Between a robot's tool flange and the post of its gripper we need a joining piece, 300 a year.

Datum: the flange's face and axis. The flange is 88 mm across, with four M6 threads on a 40 mm circle at 45°, a 25 H7 recess 6 mm deep, and a 6 H7 hole for a locating pin at 0° on the same circle. The pin must stay with your part when the tool comes off.

The post is a hexagon bar, 32 mm across flats, with one corner at 0°. It stands on the side away from the flange. Two M6 screws come up through it at (±8, 0), and two 6 mm dowels, fixed in the post and 6 mm proud, lie at (0, ±10).

The joint carries up to 12 kg and 33 N m of torque. Its weight counts against the payload. Coolant splashes it. Keep it under 20 mm thick.

Weight counts, so I choose 6061 aluminium: a disc turned from bar, drilled and reamed on the mill, then anodised.

It is 88 mm across, like the flange, and 13 thick. A spigot 5 mm long fits the 25 mm recess with 0.04 mm play and centres it.

The four M6 screws come first. Their 11 mm counterbores are 6.5 mm deep, so the 6 mm heads lie below the face. That matters because the hexagon post covers their inner edges. The post's own screws then enter two M6 threads that run through disc and spigot, 18 mm.

Torque goes through pins. The flange pin is pressed into a reamed through hole at 20 mm radius: 33 / 0.02 = 1,650 N, or 58 MPa of shear on 6 mm. The post's dowels slide into holes 6.5 mm deep and, 20 mm apart, carry the same force each.

The model, in CadQuery:

```python
"""Tool adapter."""

import cadquery as cq

LEAD_IN = 0.5
PLAY = 0.04  # off the diameter of a pilot
TIGHT, SLIDING = 0.02, 0.02  # a dowel is tight in one piece and slides in the other
CLEARANCE = 6.6
COUNTERBORE = 11
C = LEAD_IN
FLANGE_D = 88
ISO_PCD, ISO_RECESS, ISO_DOWEL = 40, 25, 6  # ISO 9409-1-40-4-M6: recess and pin hole are H7, and the tool brings its own pin
ISO_PIN = [(ISO_PCD / 2, 0)]
ADAPTER_THICK = 13
SPIGOT = 5
HEAD_DEPTH = 6.5
POST_SCREW = 6
POST_SCREWS = [(-8, 0), (8, 0)]
TOOL_PIN = (6, 12)
POST_PINS = [(0, -10), (0, 10)]

# Flange with the spigot that enters the ISO recess
part = (
    cq.Workplane("XY")
    .circle(FLANGE_D / 2)
    .extrude(ADAPTER_THICK)
    .faces(">Z").edges().chamfer(1)
    .faces("<Z").edges().chamfer(C)
    .faces("<Z").workplane(origin=(0, 0, 0))
    .circle((ISO_RECESS - PLAY) / 2)
    .extrude(SPIGOT)
    .faces("<Z").edges().chamfer(C)
)

# Adapter screws, post screws and dowel
part = (
    part.faces(">Z").workplane(origin=(0, 0, ADAPTER_THICK))
    .polarArray(ISO_PCD / 2, 45, 360, 4)
    .cboreHole(CLEARANCE, COUNTERBORE, HEAD_DEPTH)
    .pushPoints(POST_SCREWS)
    .hole(POST_SCREW)
    .pushPoints(ISO_PIN)
    .hole(ISO_DOWEL - TIGHT)
)

# Post dowels: reamed blind holes, with the drill's point below
ream_d, ream_depth = TOOL_PIN[0] + SLIDING, TOOL_PIN[1] / 2 + 0.5
drill_d, drill_depth = round(ream_d - 0.2, 1), ream_depth + 0.6
post_dowel = (
    cq.Workplane("XZ", origin=(0, 0, ADAPTER_THICK))
    .polyline([
        (0, 0.2),
        (ream_d / 2, 0.2),
        (ream_d / 2, -ream_depth),
        (drill_d / 2, -ream_depth),
        (drill_d / 2, -drill_depth),
        (0, -drill_depth - 0.3 * drill_d),
    ])
    .close()
    .revolve(360, (0, 0), (0, 1))
)
for x, y in POST_PINS:
    part = part.cut(post_dowel.translate((x, y, 0)))

result = part
```
